This is the lower half of a small gear case, split on the gears' axes, for a toy's drive unit. Datum: the output axis at mid-width, y rearward, z up.

A matching cover, 55.8 mm wide, closes it at z = 0, from y = -83.9 to 19.9. Below, at z = -13.5, a board housing covers everything behind y = -51.9, and a removable lid the rest. The lid has two 8 × 1.2 mm tongues at x = ±16 in front and M2.5 screws at (±21, -59).

On each side it carries:
- a motor 20 mm across, 15 over its flats and 25 long, at x = ±8.15, its face at y = -36.5;
- two steel pins, 2 × 16 mm, across at y = -12.5 and -24, from x = ±6.9 outward; the front one carries the crown gear that the motor drives, the rear one the second wheel, whose boss ends inward at x = ±13.5;
- an output with a 4 mm journal inside and a 7.4 mm hub through the wall.

A battery of 50 × 14 × 29 mm drops out below, in front, and may swell by 15%. Motor plugs, 6 × 8 mm, pass down to the board. Four 2.9 mm screws pass at x = ±23.5, y = -47.5 and 15.5; round each, cover and board housing have a seat 5.7 mm across and 1.1 mm deep for a spigot. Worst load on a steel pin: 18 N, at stall. 50,000 a year.

With the split on the axes, everything is laid in from above, and the cover holds it down. I mould the tray in ABS with all its ribs in the direction of opening. Only the windows in the lid's two loops lie across it, and need a slide in the front of the mould.

Ribs about 2.4 mm thick carry the gears. Each steel pin lies 1.6 mm deep in a rib at both ends; even if one end took all 18 N, the pressure is 18 / (2 × 1.6) = 5.6 MPa. A small extra rib keeps the second wheel off the crown gear. Other ribs hold each motor by its end bosses, and one stands 0.2 mm from its flat and stops it turning.

The battery's bay is 16.6 mm long at the split for a 14 mm pack, and a 1.4 mm wall parts it from the warm motors. Its opening in the floor is 16.3 mm long, and a pack swollen by 15% measures 14 × 1.15 = 16.1 mm, so it still drops out, with 0.2 mm to spare. With a bay 0.4 mm shorter, it would jam by 0.2 mm on its way out. The cover's half of that wall stands 0.4 mm too far forward for this, and I ask the cover's designer to move it back, so that it starts at y = -65.8 like mine. Slits beside the motors let air in. The floor has a 9 × 13 mm opening for the plugs.

The lid comes off for every battery change, so its screws run in brass inserts. These are 3.5 mm across and are melted into holes of 3.2 mm, which gives a knurl 0.15 mm a side to bite. Holes of 3.46 mm would leave it only 0.02 mm, less than moulding scatter, and the screws could pull the inserts out. The lid's tongues enter two loops under the front wall.

The model, in CadQuery:

```python
"""Unit tray. The lower half of the gear case, with air inlets beside the motors; the battery's bay in front is open below."""

import math
import cadquery as cq

BEAM_W = 7.4
DRAFT = 0.6  # degrees, on all deep walls
SLOPE = math.tan(math.radians(DRAFT))
UNIT_W = 55.8
UNIT_FRONT, BASE_FRONT, UNIT_REAR = -83.9, -51.9, 19.9
TRAY_Z = -13.5  # where the base meets the gear tray; tray and cover meet on the axis
WALL = 1.5
RIB_T = 2.8
INNER_RIB, OUTER_RIB = 5.9, 21.1
MODULE = 0.5
PINION_TEETH, WHEEL_TEETH, OUTPUT_TEETH = 10, 36, 40
SHIFT = 0.3  # plus on the pinions, minus on the wheels
SECOND_WHEEL = 13.8
CROWN_R = MODULE * WHEEL_TEETH / 2
CROWN_T = 1.4
CROWN_BACK = SECOND_WHEEL - 1
THRUST_BOSS = 0.3  # on the second wheel's inner face
SECOND_SHAFT = MODULE * (PINION_TEETH + OUTPUT_TEETH) / 2
FIRST_SHAFT = SECOND_SHAFT + MODULE * (PINION_TEETH + WHEEL_TEETH) / 2
SHAFT_D, SHAFT_L = 2, 16  # steel pins, clamped between tray and cover; the gears run greased on them
GEAR_FLOAT = 0.15  # end play; the crown's tooth force holds its hub against the outer rib, which sets its mesh
SHAFT_X = (INNER_RIB + OUTER_RIB + RIB_T - SHAFT_L) / 2
JOURNAL_D = 4
RUN = 0.2  # play of the unit's bearings
MOTOR_FLATS = 15
MOTOR_L = 25
MOTOR_BOSS_D, MOTOR_CAP_D = 6, 10
MOTOR_SHAFT = 9.5
MOTOR_X = CROWN_BACK - CROWN_T - MODULE * (PINION_TEETH / 2 + 1.2 + SHIFT)
MOTOR_FACE = FIRST_SHAFT + CROWN_R + 3.5  # ahead of the output axis
SHAFT_ROOM = 1  # from the end of the motor's shaft to the inner rib
POST_INSET, POST_D = 4.4, 7
POSTS = [(x * (UNIT_W / 2 - POST_INSET), y) for x in (-1, 1) for y in (BASE_FRONT + POST_INSET, UNIT_REAR - POST_INSET)]
LEAD_WAY, LEAD_WAY_Y = (9, 13), -22  # in the tray's floor, for the motors' plugs and leads
BATTERY = (50, 14, 29)
BAY_L, BULKHEAD = 16.6, 1.4  # the bay's length at the split, which lets a pack swollen by 15% drop out, and the wall that parts it from the motors
BAY_REAR = UNIT_FRONT + WALL + BAY_L
BATTERY_Y = BAY_REAR - BAY_L / 2
VENT_W, VENT_PITCH = 1.5, 3.2
SIDE_VENTS, SIDE_VENT_H = [-MOTOR_FACE - MOTOR_L + n * VENT_PITCH for n in range(3)], 6
LID_SCREWS = [(x * 21, -59) for x in (-1, 1)]
LID_SCREW_D = 2.5
INSERT_D, INSERT_L = 3.5, 4
TONGUES, TONGUE_W, TONGUE_T = (-16, 16), 8, 1.2
LOOP_H = 3


def tub(front, floor):
    """An open box from that front to the unit's rear, and from its floor up to its rim on the axis."""

    def block(inset, radius):
        width, length, depth = UNIT_W - 2 * inset, UNIT_REAR - front - 2 * inset, -floor - inset
        draw = SLOPE * depth
        rim = cq.Sketch().rect(width, length).vertices().fillet(radius)
        foot = cq.Sketch().rect(width - 2 * draw, length - 2 * draw).vertices().fillet(radius - draw)
        return (
            cq.Workplane("XY", origin=(0, (front + UNIT_REAR) / 2, 0))
            .placeSketch(rim, foot.moved(cq.Location(cq.Vector(0, 0, -depth))))
            .loft(ruled=True)
        )

    return block(0, 2.5).cut(block(WALL, 1))


def rib(x0, x1, y0, y1, top, foot):
    """A wall with these sizes at its top, drafted down to its foot."""
    width, length, spread = abs(x1 - x0), abs(y1 - y0), 2 * SLOPE * (top - foot)
    return (
        cq.Workplane("XY", origin=((x0 + x1) / 2, (y0 + y1) / 2, top))
        .rect(width, length)
        .workplane(offset=foot - top)
        .rect(width + spread, length + spread)
        .loft(ruled=True)
    )


def cones(spots, z, d0, d1, height):
    """Upright cones on these spots, d0 across at z and d1 at their upper end."""
    cone = cq.Solid.makeCone(d0 / 2, d1 / 2, height)
    return cq.Workplane("XY", origin=(0, 0, z)).pushPoints(spots).eachpoint(lambda spot: cone.moved(spot), True)


def pillar(spots, d, top, foot):
    """Round bosses, d across at their top and drafted toward their foot."""
    height = top - foot
    return cones(spots, foot, d + 2 * SLOPE * height, d, height)


def along_x(d, x0, x1, y):
    return cq.Workplane("YZ", origin=(x0, y, 0)).circle(d / 2).extrude(x1 - x0)


def train_ribs(foot):
    """The ribs that bear the left motor and gear train, from the axis to that floor, and their mirror image."""
    nose, tail, flank = -MOTOR_FACE, -MOTOR_FACE - MOTOR_L, MOTOR_X + MOTOR_FLATS / 2
    ribs = (
        rib(INNER_RIB + 0.2, INNER_RIB + RIB_T - 0.2, nose + MOTOR_SHAFT + SHAFT_ROOM, 4.5, 0, foot)
        .union(rib(INNER_RIB + 1, SECOND_WHEEL - THRUST_BOSS - GEAR_FLOAT + 0.05, 2.3 - SECOND_SHAFT, 3.8 - SECOND_SHAFT, 0, foot))  # keeps the second wheel off the crown
        .union(rib(OUTER_RIB + 0.2, OUTER_RIB + RIB_T - 0.2, -FIRST_SHAFT - 3, -SECOND_SHAFT + 3, 0, foot))
        .union(rib(2, flank - 1, nose + 0.25, nose + 1.65, 0, foot))
        .union(rib(2, flank - 1, tail - 1.65, tail - 0.25, 0, foot))
        .union(rib(flank + 0.2, flank + 1.6, nose - 6, nose - 1, 0, foot))  # keeps the motor from turning
    )
    for y in (-FIRST_SHAFT, -SECOND_SHAFT):
        ribs = ribs.cut(along_x(SHAFT_D, SHAFT_X - RUN, SHAFT_X + SHAFT_L + RUN, y))
    ribs = ribs.cut(along_x(JOURNAL_D + RUN, 0, OUTER_RIB, 0))
    for d, y in ((MOTOR_BOSS_D, nose + 1), (MOTOR_CAP_D, tail - 1)):
        ribs = ribs.cut(cq.Workplane("XZ", origin=(MOTOR_X, y, 0)).circle(d / 2).extrude(1.5, both=True))
    return ribs.union(ribs.mirror("YZ"))


def posts(body, d, top, floor, front):
    """The body with the screws' posts, each joined fully to the walls beside it."""
    body = body.union(pillar(POSTS, d, top, floor))
    for x, y in POSTS:
        side, end = math.copysign(UNIT_W / 2 - 1, x), min((front + 1, UNIT_REAR - 1), key=lambda wall: abs(wall - y))
        if abs(end - y) < POST_INSET:
            body = body.union(rib(x - math.copysign(d / 2 - 0.1, x), side, y, end, top, floor))
            body = body.union(rib(x, side, y + math.copysign(d / 2 - 0.1, y - end), end, top, floor))
        else:
            body = body.union(rib(x, side, y - d / 2 + 0.1, y + d / 2 - 0.1, top, floor))
    return body


def bulkhead(floor):
    """The wall between the battery's bay and the motors."""
    return rib(1 - UNIT_W / 2, UNIT_W / 2 - 1, BAY_REAR, BAY_REAR + BULKHEAD, 0, floor)


def tongue_ways():
    """The windows in the tray's loops."""
    height = TONGUE_T + RUN
    return (
        cq.Workplane("XZ", origin=(0, UNIT_FRONT, 0))
        .pushPoints([(x, TRAY_Z - height / 2) for x in TONGUES])
        .rect(TONGUE_W + 2 * RUN, height)
        .extrude(WALL + 0.1, both=True)
    )


def floor_opening(width, length, radius, y):
    """A rounded opening through the tray's floor."""
    return (
        cq.Workplane("XY", origin=(0, y, TRAY_Z))
        .box(width, length, WALL, centered=(True, True, False))
        .edges("|Z")
        .fillet(radius)
    )


floor = TRAY_Z + WALL - 0.3
tray = tub(UNIT_FRONT, TRAY_Z).union(train_ribs(floor))
tray = posts(tray, POST_D - 0.4, 0, floor, UNIT_FRONT)
for z in (-0.2, TRAY_Z - 1):
    tray = tray.union(cq.Workplane("XY", origin=(0, 0, z)).pushPoints(POSTS).circle(2.75).extrude(1.2))
tray = (
    tray.cut(cones(POSTS, TRAY_Z - 1, 3.2, 3.5, 2 - TRAY_Z))
    .cut(along_x(BEAM_W + RUN, UNIT_W / 2 - WALL - 1, UNIT_W, 0))
    .cut(along_x(BEAM_W + RUN, -UNIT_W, WALL + 1 - UNIT_W / 2, 0))
    .union(bulkhead(floor))
    .union(pillar(LID_SCREWS, 2 * INSERT_D, TRAY_Z + INSERT_L + 2.4, floor))
)
lid_screws = cq.Workplane("XY", origin=(0, 0, TRAY_Z)).pushPoints(LID_SCREWS)
tray = (
    tray.cut(lid_screws.circle(INSERT_D / 2 - 0.15).extrude(INSERT_L))  # the insert's knurl melts into the rest
    .cut(
        cq.Workplane("XY", origin=(0, 0, TRAY_Z))
        .pushPoints(LID_SCREWS)
        .circle(LID_SCREW_D / 2 + 0.2)
        .extrude(INSERT_L + 1.2)
    )
    .cut(floor_opening(*LEAD_WAY, 1.5, LEAD_WAY_Y))
    .cut(floor_opening(BATTERY[0] + 2, BAY_L - 0.3, 0.5, BATTERY_Y))
)
for x in TONGUES:
    tray = tray.union(
        cq.Workplane("XY", origin=(x, UNIT_FRONT + (WALL + 0.2) / 2, TRAY_Z - LOOP_H))
        .rect(TONGUE_W + 4.4, WALL - 0.2)
        .extrude(LOOP_H, taper=-DRAFT)
    )
tray = tray.cut(tongue_ways())
for y in SIDE_VENTS:
    tray = tray.cut(
        cq.Workplane("XY", origin=(0, y, -SIDE_VENT_H))
        .rect(2 * UNIT_W, VENT_W)
        .extrude(SIDE_VENT_H, taper=-DRAFT)
        .cut(cq.Workplane("XY").box(UNIT_W - 3 * WALL, 4 * UNIT_W, UNIT_W))
    )

result = tray
```
